Each foot of a toy robot needs an axle for its driven wheel, 200,000 a year in all. The datum is the outer end face of the nylon gear that turns the axle.

Inward of it are the gear's 1.98 mm bore, 3.95 mm long, then a gear that runs freely on the axle in a 2.08 mm bore up to 13.35 mm. A 2.08 mm bearing hole in the case follows, from 13.45 to 15.75 mm.

Outward, the wheel has a 2.7 mm bore. Its web is at 1.85 mm and its hub ends at 5.15 mm. A coil spring, 5.8 mm across in 0.6 mm wire, presses on the web and must be held at 4.5 mm length, where it gives 10 N. The wheel slides out 0.7 mm when its clutch slips. The shoe leaves about 8.5 mm.

The wheel may carry 17 N, acting 2.75 mm outward of the datum, and the gear runs in the case wall 0.95 mm inward of it. Assembly must not need a depth setting.

Three diameters do the work, and cold heading forms them from wire without cutting, which suits 200,000 a year.

The shank is 2 mm thick and is knurled where it grips the gear. Plain, it would be only 0.02 mm tight there, and a moulded bore that comes out 0.03 mm large would leave it loose. So twenty straight ridges are rolled to 2.1 mm, with 1.9 mm across the grooves between them. They are 0.12 mm tight, and still 0.09 mm in such a bore. They take up the first 3.5 mm from the neck, which keeps them clear of the free gear. That grip has to resist the spring, which tries to pull the axle out. The shank runs on through the free gear and the case's hole, and a 0.3 mm chamfer starts it.

Next comes a neck of 2.6 mm, which carries the wheel with 0.1 mm play and lets it turn when the clutch slips. Its shoulder stops against the gear. The neck is 6.35 mm long, so pressing the axle home also sets the spring to 4.5 mm. The wheel's hub then has 1.2 mm to the head, enough for its 0.7 mm of slip.

The head is 5.6 mm across and backs the spring's wire beyond its mean diameter of 5.2 mm. Under 17 N the shank sees 17 × 3.7/0.673 = 93 MPa across the knurl's 1.9 mm roots, low for drawn steel.

The model, in FreeCAD:

```python
"""Axle. z = 0 is the underside of the head, 6.35 mm outward of the datum; the shank points inward, to -z."""

import math
import FreeCAD as App
import Part
from FreeCAD import Vector

PIN_D = 2
PIN_HEAD_T = 0.8

RATCHET_X = 9.25
WEB_X = 11.1
CLUTCH_L = 4.5
AXLE_L = 22.5
AXLE_NECK_D = 2.6
AXLE_HEAD_D = 5.6
NECK_END = RATCHET_X - WEB_X - CLUTCH_L
KNURL_D = 2.1  # over its ridges
KNURL_ROOT_D = 1.9
KNURL_L = 3.5  # from the neck; it ends inside the gear's bore
KNURL_RIDGES = 20
KNURL_END = NECK_END - KNURL_L

head = Part.makeCylinder(AXLE_HEAD_D / 2, PIN_HEAD_T)
head = head.makeFillet(0.3, [e for e in head.Edges if e.BoundBox.ZMin > PIN_HEAD_T / 2])

neck = Part.makeCylinder(AXLE_NECK_D / 2, -NECK_END, Vector(0, 0, NECK_END))

corners = [((KNURL_D, KNURL_ROOT_D)[k % 2] / 2, math.pi * k / KNURL_RIDGES) for k in range(2 * KNURL_RIDGES)]
points = [Vector(r * math.cos(a), r * math.sin(a), KNURL_END) for r, a in corners]
knurl = Part.Face(Part.makePolygon(points + points[:1])).extrude(Vector(0, 0, KNURL_L))

shank = Part.makeCylinder(PIN_D / 2, AXLE_L + KNURL_END, Vector(0, 0, -AXLE_L))
shank = shank.makeChamfer(0.3, [e for e in shank.Edges if e.BoundBox.ZMax < -AXLE_L + 0.1])

result = head.multiFuse([neck, knurl, shank]).removeSplitter()
Part.show(result)
```
